- Covers the top of a machine's electronics bay. 200 a year.
- Datum: the machine's centre line (sideways) and front face (back).
- Frame below: a level rim of steel tube. Its outer sides are 300 from the centre line; its front and rear ties cover 417 to 442.4 and 920.6 to 946 back. The opening inside is 549 × 478.
- The ties hold M4 threads on their middle lines, at 0 and 230 to each side.
- In front: the console, ending 417 back. Behind: a rear panel 1.52 thick on the frame's back, to be covered at its top edge.
- Left: a fixed panel, whose top fold reaches in to 305. Right: a door with the same fold. As it opens, its hinged corner swings in to 302.9.
- Load: 100 N set down in the middle. The computer's top is 71 below.
- Dry room, dust from above.

A flat sheet will do, because the frame carries it all round. It is DC01, 1.52 thick, laser-cut and powder-coated, with no folds and no openings for dust.

The width of 605 comes from the door. Its corner swings in to 302.9 from the centre line, and the roof's edge at 302.5 stays 0.4 clear of it. The left side is cut alike. From front to back it runs from 1 behind the console to the rear panel's outer face, and so covers that panel's top edge.

With 100 N in the middle it sags about 0.14 × 100 × 478² / (210,000 × 1.52³) = 4 mm, far from the computer.

Six holes of 4.5 take M4 button-head screws, three into each tie. The sides only rest on the frame, which they overhang by 2.5.

CAD program (CadQuery, mm):

```python
"""Roof."""

import cadquery as cq

SHEET = 1.52
SLIM = 25.4
HALF = 325
HEIGHT = 1600
WALL_Y = 417
FRAME_Y1 = 946
FRAME_TOP = HEIGHT - SHEET
TIE_YS = (WALL_Y + SLIM / 2, FRAME_Y1 - SLIM / 2)
PANEL_DEPTH = 20

CLEARANCE = {3: 3.4, 4: 4.5, 5: 5.5, 6: 6.6, 8: 9, 12: 13.5}

ROOF_SCREWS = [(x, y) for y in TIE_YS for x in (-230, 0, 230)]

width = 2 * (HALF - PANEL_DEPTH - 2.5)
depth = FRAME_Y1 + SHEET - (WALL_Y + 1)

result = (
    cq.Workplane("XY", origin=(0, WALL_Y + 1, FRAME_TOP))
    .box(width, depth, SHEET, centered=(True, False, False))
    .edges("|Z")
    .fillet(2)
    .faces(">Z")
    .workplane(origin=(0, 0, HEIGHT))
    .pushPoints(ROOF_SCREWS)
    .hole(CLEARANCE[4])
)
```
